Hot air and peroxide vapour at up to 150 °C must be kept round a finned core, 97.6 mm in diameter and 105 mm high, that stands on a flat heater. Heights are from the heater's face. The part is welded between two square flanges, each 4.76 mm thick; the lower lies on a 1 mm gasket on the heater, and the upper carries a lid on another 1 mm gasket, which must clear the core. An air pipe of 31.75 mm outside diameter enters from one side, centred 49.8 mm up. Flange screws at ±46, ±46 mm from the axis have 7 mm heads. Pressure is 0.03 bar, and 200 are wanted a year.

Air should pass between the fins and not round them, so the wall fits closely. Stock tube of 101.6 × 1.6 mm has a bore of 98.4 mm, which leaves 0.4 mm round the core. Outside, it clears the screw heads by over 10 mm, enough to weld and to turn a key.

The material is 316, which resists hot peroxide and welds to the flanges. Pressure hardly matters: 0.003 MPa × 49 / 1.6 is 0.1 MPa. The 1.6 mm is there for welding.

Sawn to 94.5 mm, the tube makes a stack of 106 mm with flanges and gaskets, 1 mm above the core. A 32 mm hole, milled with the tube in V-blocks, takes the air pipe 44 mm above the lower end. The part is passivated after welding.

The part in CadQuery (millimetres):

```python
"""Chamber wall. z = 0 is its lower end, 5.76 mm above the heater's face."""

import cadquery as cq

CHAMBER_D = 101.6
CHAMBER_WALL = 1.6
CHAMBER_H = 94.5
DUCT_HOLE = 32
INLET_RISE = 44

wall = (
    cq.Workplane("XY")
    .circle(CHAMBER_D / 2)
    .circle(CHAMBER_D / 2 - CHAMBER_WALL)
    .extrude(CHAMBER_H)
)
duct = (
    cq.Workplane("YZ", origin=(0, 0, INLET_RISE))
    .circle(DUCT_HOLE / 2)
    .extrude(CHAMBER_D)
)

result = wall.cut(duct)
```
